Job: hold a back plate at the right distance in front of the crossbar of a wearable frame. One per frame, 200 a year.

Take the centre of the crossbar's front face as datum. The crossbar is 32 mm high and has four M4 threads at x ±10, z ±9. The back plate's rear face must be 17.1 mm in front of it, and its M4 screws pass through this part on the same pattern.

The wearer's back pushes on the plate with up to 300 N. During a twist all of that can land 100 mm to one side. The frame is carried all day, so weight counts. Sweat will reach the part.

A solid block clamped between two flat faces is stiffer than four separate sleeves, and it cannot be fitted in the wrong order. I make it 34 wide and 32 high, the crossbar's own height, so it has full support and nothing overhangs.

The width matters when the push is off to one side. The plate then tips about the block's edge, 17 mm out, and the far pair of screws holds it from 27 mm away: 300 × 83 / 27 = 920 N, or about 460 N each. That is light work for M4.

The load itself is small, so 6061-T6 is ample and a 12 mm hole through the middle saves weight. The four screw holes are 4.5 mm. The block is milled from both sides to 17.11 mm, with 4 mm corners. Then it is anodised, because sweat pits bare aluminium, most of all beside steel screws.

The part in FreeCAD (millimetres):

```python
"""Back spacer. z = 0 lies on the crossbar's front face, and z runs forward to the back plate; the brief's z is y here."""

import FreeCAD as App
import Part
from FreeCAD import Vector

SHEET = 3.04
CLEAR = {3: 3.4, 4: 4.5, 5: 5.5, 6: 6.6, 10: 10.5}  # ISO 273 clearance holes
BAR_GAP = 0.15  # the crossbar's front face lies so far behind the plane that BACK_Y is measured from
CROSSBAR_H = 32
BACK_SCREWS = [(x, y) for x in (-10, 10) for y in (-9, 9)]
BACK_Y = 20


def bore(shape, spots, d, depth):
    """Holes that run down from each spot."""
    return shape.cut([Part.makeCylinder(d / 2, depth, Vector(*spot), Vector(0, 0, -1)) for spot in spots])


SPACER = (34, CROSSBAR_H, BACK_Y - SHEET + BAR_GAP)

spacer = Part.makeBox(*SPACER, Vector(-SPACER[0] / 2, -SPACER[1] / 2, 0))
spacer = spacer.makeFillet(4, [e for e in spacer.Edges if e.BoundBox.ZLength > 1])
spacer = bore(spacer, [(x, y, SPACER[2]) for x, y in BACK_SCREWS], CLEAR[4], SPACER[2])
spacer = bore(spacer, [(0, 0, SPACER[2])], 12, SPACER[2])  # lightening hole

result = spacer
Part.show(result)
```
